Two crossed pivots in a towed pipeline link meet in this piece, which must let the link swing 55° either way about both. Take the yaw axis as datum. The piece lives in a pocket 26.4 mm across and 21.6 mm high with 9 mm corners, and turns there on two 4.95 mm journals that reach in to 7.6 mm from the centre. The pitch axis lies 3.5 mm nearer the pocket's mouth. There, a ball head of 14.8 mm on a 9 mm stud carries two 6.45 mm journals that reach out to 10.6 mm. All four are of hardened steel, with 0.3 mm chamfers at their tips. A 2 mm cable leaves the head toward the back. The pull is 4.1 kN, shared by two pins on each axis, in unlubricated water or fuel. Sixty are needed yearly.

The pins are hard steel and nothing greases them, so the ring is bronze and serves as cross block and bearing in one; there are no bushes to press in.

Because it turns inside its pocket, it is a body of revolution about the yaw axis: 26.2 mm in diameter, 21.3 mm long, with 9 mm corners that follow the pocket. A 15 mm bore makes room for the ball head. One slot, 9.5 mm wide, lets the 9 mm stud swing, and another of 10.6 mm at the back frees the cable.

What is left round the head is about 2.8 mm of bearing length. At 2,055 N a pin, the yaw holes see 2,055 / (4.95 × 2.75) = 151 MPa and the larger pitch holes about 114 MPa, for a rare pull with little motion. The ring is turned in two chuckings and milled, and the four bearings are reamed in a jig to 5 and 6.5 mm.

The part in CadQuery (millimetres):

```python
"""Gimbal ring. Turned about its yaw axis, x. The stud comes from +z and swings in one slot; the cable leaves through the other."""

import cadquery as cq

SWING = 55  # of a joint: a taut link asks 52 in a bend with a radius of two bores
PITCH_AHEAD = 3.5  # the pitch axis lies nearer the pocket's mouth, so that the stud swings past the yaw pins
POCKET_CORNER = 9
GIMBAL, GIMBAL_BORE, GIMBAL_FLOOR = (26.2, 21.3), 15, 2.8  # across, high; the head's room ends so far behind the yaw axis
STUD_SLOT, CABLE_SLOT, CABLE_SLOT_FLOOR = 9.525, 10.6, 2.3
PITCH_BEARING = 6.5
YAW_BEARING = 5

x, y = GIMBAL[1] / 2, GIMBAL[0] / 2

ring = (
    cq.Workplane("XY")
    .moveTo(-x, 0)
    .lineTo(-x, y - POCKET_CORNER)
    .radiusArc((-x + POCKET_CORNER, y), POCKET_CORNER)
    .lineTo(x - POCKET_CORNER, y)
    .radiusArc((x, y - POCKET_CORNER), POCKET_CORNER)
    .lineTo(x, 0)
    .close()
    .revolve(360, (0, 0, 0), (1, 0, 0))
)

ring = ring.cut(cq.Workplane("XY", origin=(0, 0, -GIMBAL_FLOOR)).circle(GIMBAL_BORE / 2).extrude(GIMBAL[0]))

for side in (1, -1):
    stud_slot = (
        cq.Workplane("XY", origin=(0, 0, PITCH_AHEAD))
        .transformed(rotate=(0, side * SWING, 0))
        .center(-side * STUD_SLOT / 2, 0)
        .slot2D(2 * STUD_SLOT, STUD_SLOT)
        .extrude(GIMBAL[0])
    )
    ring = ring.cut(stud_slot)

ring = ring.cut(
    cq.Workplane("XY", origin=(0, 0, -CABLE_SLOT_FLOOR)).rect(CABLE_SLOT, 2 * GIMBAL[0]).extrude(-GIMBAL[0])
)
ring = ring.cut(
    cq.Workplane("XZ", origin=(0, 0, PITCH_AHEAD)).circle(PITCH_BEARING / 2).extrude(GIMBAL[0], both=True)
)
ring = ring.cut(cq.Workplane("YZ").circle(YAW_BEARING / 2).extrude(GIMBAL[0], both=True))

result = ring
```
